A robot hand turns on this hollow spindle, and a second hand's spindle turns inside it; 400 a year. Heights count from its lower end. Outside, two 40 × 52 × 7 mm bearings sit from 10.5 to 24.5 mm. A hand with a 40 mm bore and a 3 mm keyway sits from 30.5 to 42.4 mm, under a 5 mm M40 × 1.5 locknut. Inside, bearings of 20 × 32 × 7 mm stand at 0 to 7 and 36.3 to 43.3 mm, and a 24 × 32 × 4 mm seal ends at 47.8 mm. A 24-tooth pinion of module 0.6, 43.2 mm off the axis, drives it 5:1 with 6 N·m at the peak. A 1.9 mm anti-backlash gear with a 46 mm bore lies at 2.6 mm, on four M3 shoulder screws at radius 30 mm and four springs 2.5 mm thick, which push with 9.4 N each at the same radius. Above it, at 5.3 mm, a loose stop ring turns on 43.6 mm. While the pinion goes in, a setting pin through a 1.95 mm hole in each gear, at radius 31 mm, holds their teeth in line. The chamber is 78.6 mm wide.

Ratio and centre distance ask for 120 teeth, 73.2 mm across the tips. I cut them on the tube itself, because a separate gear would need a joint and add runout. The piece is turned from 16MnCr5, hobbed, and hardened only at the gear; the teeth and the bearing seats are ground.

The gear is 2.6 mm thick, up to the anti-backlash gear. At the peak its teeth carry 6 / 0.036 = 167 N from the drive. In one direction the springs add 4 × 9.4 × 30 / 36 = 31 N, which makes 198 N. Half pockets 1.6 mm deep hold the springs and leave 1 mm of floor.

Above, the outside steps down from 46 mm to 43.6 mm and then to 40 mm, so the second gear, the stop ring and the bearings each have a seat and go on from the top. A keyseat 1.8 mm deep takes the torque to the hand.

Inside, the bore is 28 mm between the two bearing seats. Its ends form ground shoulders for the bearings, and the wall between them is at least 6 mm, less the keyseat. The seats are 31.998 mm, so the thin rings are hardly squeezed.

The part in build123d (millimetres):

```python
"""Outer tube. Its lower end lies at z = 24.2."""

import math
from collections import namedtuple
from build123d import *

PITCH = {2: 0.4, 2.5: 0.45, 3: 0.5, 4: 0.7, 5: 0.8, 6: 1, 8: 1.25, 10: 1.5}
TAP_DRILL = {2: 1.6, 2.5: 2.05, 3: 2.5, 4: 3.3, 5: 4.2, 6: 5, 8: 6.8, 10: 8.5}
POINT = math.tan(math.radians(20))  # height of a 140 degree drill point, in radii
ROOT = -0.5  # fillet in the inside corners of hardened pieces
JS5 = 0.002  # off the ground seats of the inner tube's thin bearings
NIP = 0.2  # a clamped bearing stands this proud of its seat, so that the screws bear on it
BACKLASH = 0.02
SPLIT_PLAY = 0.04  # off the teeth of a split gear's two halves, which take it up again
KEY_BIG = (3, 6, 1.8)


def polar(r, angle, centre=(0, 0)):
    return centre[0] + r * math.cos(math.radians(angle)), centre[1] + r * math.sin(math.radians(angle))


def both_x(*points):
    return [(s * x, y) for x, y in points for s in (1, -1)]


def both_y(*points):
    return [(x, s * y) for x, y in points for s in (1, -1)]


def above(z, points):
    """Places of holes and screws that enter from above."""
    return [Pos(x, y, z) for x, y in points]


OUTER_BEARING, INNER_BEARING = (40, 52, 7), (20, 32, 7)
INNER_SEAL = (24, 32, 4)
LINK_LID_T = 2.5
WRIST_STAGES = ((0.6, 29, 88), (0.8, 24, 60), (0.6, 24, 120))
SETTING_HOLE = 1.95
SCISSOR_SCREW = (3, 2.5, 4, 6, 2.5)
SCISSOR_FLOAT = 0.1
WRIST_STEM = 2
Spring = namedtuple("Spring", "wire outer coils free fitted sunk relief")  # sunk: its pocket's depth in the scissor; relief: the cross slot that squares a pocket's end
WRIST_SPRING = Spring(0.4, 2.5, 9, 11, 8, 1.1, 2.2)
SPRING_ROOM = 0.2
WRIST_SPRING_WAYS = (70, 110, 250, 290)
UPPER_OUTPUT = (12.7, 17.2)
LOWER_OUTPUT = (18.2, 22.7)
WRIST_PILOT = 23
WRIST_LOCK_R = 30
WRIST_PIN_R = 31
WRIST_LOCK_WAY = 32
WRIST_LOCKS = both_y(*both_x(polar(WRIST_LOCK_R, WRIST_LOCK_WAY)))
STOP_RING_T = 2


def tip(module, teeth):
    return module * (teeth + 2) / 2


LINK2_H = 51
LINK2_RIM = LINK2_H - LINK_LID_T
PAN_PAD = 6
TUBE_TOP = 72
OUTER_KEY_Z = 58.5


def chamfered(rows):
    """The corners of a turned profile. A row is (r, z), or (r, z, chamfer); a negative chamfer is a fillet."""
    points = []
    for last, row, following in zip(rows[-1:] + rows[:-1], rows, rows[1:] + rows[:1]):
        if len(row) == 2:
            points.append(tuple(row))
            continue
        for other in (last, following):
            share = abs(row[2]) / math.dist(row[:2], other[:2])
            points.append((row[0] + (other[0] - row[0]) * share, row[1] + (other[1] - row[1]) * share))
    return points


def profile(rows):
    fillets = [row for row in rows if row[2:] == (ROOT,)]
    face = Face(Wire.make_polygon([(r, 0, z) for r, z in chamfered([row[:2] if row in fillets else row for row in rows])]))
    return face.fillet_2d(-ROOT, [face.vertices().sort_by_distance((r, 0, z))[0] for r, z, _ in fillets]) if fillets else face


def slots(points, length, width, angle=0):
    with BuildSketch() as cuts:
        with Locations(*points):
            SlotOverall(length, width, rotation=angle)
    return cuts.sketch


def raise_(sketch, z0, z1, mode=Mode.ADD):
    """Extrudes a plan between two heights."""
    extrude(sketch.moved(Pos(0, 0, z0)), amount=z1 - z0, dir=(0, 0, 1), mode=mode)


def sink(sketch, z0, z1):
    raise_(sketch, z0, z1, Mode.SUBTRACT)


def holes(places, rows):
    """A hole of this profile (r, depth) at each place."""
    rows = [(0, 0), *rows] + ([(0, rows[-1][1])] if rows[-1][0] else [])
    with Locations(*places):
        add(Solid.revolve(profile([(r, -depth) for r, depth in rows]), 360, Axis.Z), mode=Mode.SUBTRACT)


def drilled(places, d, depth):
    holes(places, [(d / 2, 0), (d / 2, depth)])


def pilot_depth(m, depth):
    return depth + 2.5 * PITCH[m]


def tapped(places, m, depth, through=False):
    r, end = TAP_DRILL[m] / 2, pilot_depth(m, depth)
    holes(places, [(m / 2, 0), (m / 2, depth)] + ([] if through else [(r, depth), (r, end), (0, end + r * POINT)]))


def keyseat(d, key, z):
    """A closed keyseat on the +x side of a shaft."""
    extrude(Plane((d / 2 - key[2], 0, z), (0, 0, 1), (1, 0, 0)) * slots([(0, 0)], key[1], key[0]), amount=key[0], mode=Mode.SUBTRACT)


def teeth(module, count, z0, z1, play=BACKLASH):
    """Cuts 20 degree involute teeth into a blank; one tooth points along +x."""
    pitch_r, angle = module * count / 2, math.radians(20)
    base, root, top = pitch_r * math.cos(angle), pitch_r - 1.25 * module, pitch_r + 1.1 * module

    def flank(r, middle, side):
        roll = math.acos(min(base / r, 1))
        half = (math.pi / 2 - play) * module / (2 * pitch_r) + math.tan(angle) - angle - math.tan(roll) + roll
        return polar(r, middle + side * math.degrees(half))

    foot, edges = max(base, root), []
    for k in range(count):
        middle = 360 * k / count
        for side in (-1, 1):
            edges.append(Edge.make_three_point_arc(*[flank(r, middle, side) for r in (foot, pitch_r, top)]))
            if foot > root:
                edges.append(Edge.make_line(flank(root, middle, side), flank(foot, middle, side)))
        edges.append(Edge.make_line(flank(top, middle, -1), flank(top, middle, 1)))
        edges.append(Edge.make_line(flank(root, middle, 1), flank(root, middle + 360 / count, -1)))
    sink(Face(Wire.make_circle(top + 1), [Wire(edges)]), z0, z1)


def spring_seats(radius, ways):
    """The middles of a scissor's springs; each lies along its place's y."""
    return [Rot(0, 0, way) * Pos(radius, 0) for way in ways]


def pocket_depth(spring):
    """How deep a spring's pocket is in the gear."""
    return spring.outer + SPRING_ROOM - spring.sunk


def spring_pockets(spring, seats, side):
    """Half pockets for the springs, which bear on the square end on this side and stand clear of the round one."""
    width = spring.outer + SPRING_ROOM
    with BuildSketch() as pockets:
        with Locations(*seats):
            with Locations((0, -side * width / 2)):
                SlotOverall(spring.fitted + width - 1, width, rotation=90)
            with Locations((0, side * (spring.fitted - spring.relief) / 2)):
                SlotCenterToCenter(width, spring.relief)
    return pockets.sketch


OUTER_TOP = LINK2_RIM + NIP
OUTER_SEAT = OUTER_TOP - 2 * OUTER_BEARING[2]
WRIST_SCISSOR_T, WRIST_SEATS = WRIST_STEM - SCISSOR_FLOAT, spring_seats(WRIST_LOCK_R, WRIST_SPRING_WAYS)
LOWER_BAND = (PAN_PAD + LOWER_OUTPUT[0], PAN_PAD + LOWER_OUTPUT[1] - WRIST_SCISSOR_T)
UPPER_UNDER = PAN_PAD + UPPER_OUTPUT[0]
STOP_RING_Z = (PAN_PAD + LOWER_OUTPUT[1] + 0.8, UPPER_UNDER - 0.6 - STOP_RING_T)
WRIST_TIP, OUTER_SHOULDER = tip(*WRIST_STAGES[2][::2]), 21.8
INNER_SEATS = (LOWER_BAND[0], TUBE_TOP - INNER_SEAL[2] - 0.5 - INNER_BEARING[2])
NEST_R = (INNER_BEARING[1] - JS5) / 2
OUTER_TUBE = [(NEST_R, LOWER_BAND[0], 0.4), (WRIST_TIP, LOWER_BAND[0], 0.2), (WRIST_TIP, LOWER_BAND[1], 0.2), (WRIST_PILOT, LOWER_BAND[1], ROOT), (WRIST_PILOT, STOP_RING_Z[0], 0.2),
              (OUTER_SHOULDER, STOP_RING_Z[0]), (OUTER_SHOULDER, OUTER_SEAT, 0.3), (OUTER_BEARING[0] / 2, OUTER_SEAT),
              (OUTER_BEARING[0] / 2, TUBE_TOP, 1), (NEST_R, TUBE_TOP, 0.4), (NEST_R, INNER_SEATS[1]), (14, INNER_SEATS[1]),
              (14, INNER_SEATS[0] + INNER_BEARING[2]), (NEST_R, INNER_SEATS[0] + INNER_BEARING[2])]
rows = OUTER_TUBE
band = LOWER_BAND
d = OUTER_BEARING[0]
key_z = OUTER_KEY_Z
side = 1

face = band[side > 0]
with BuildPart() as tube:
    revolve(profile(rows), Axis.Z)
    teeth(*WRIST_STAGES[2][::2], *band, SPLIT_PLAY)
    keyseat(d, KEY_BIG, key_z)
    tapped(above(band[1], WRIST_LOCKS), SCISSOR_SCREW[0], band[1] - band[0], through=True)
    drilled(above(band[1], [(-WRIST_PIN_R, 0)]), SETTING_HOLE, band[1] - band[0])
    sink(spring_pockets(WRIST_SPRING, WRIST_SEATS, side), *sorted((face, face - side * pocket_depth(WRIST_SPRING))))

result = tube.part
```
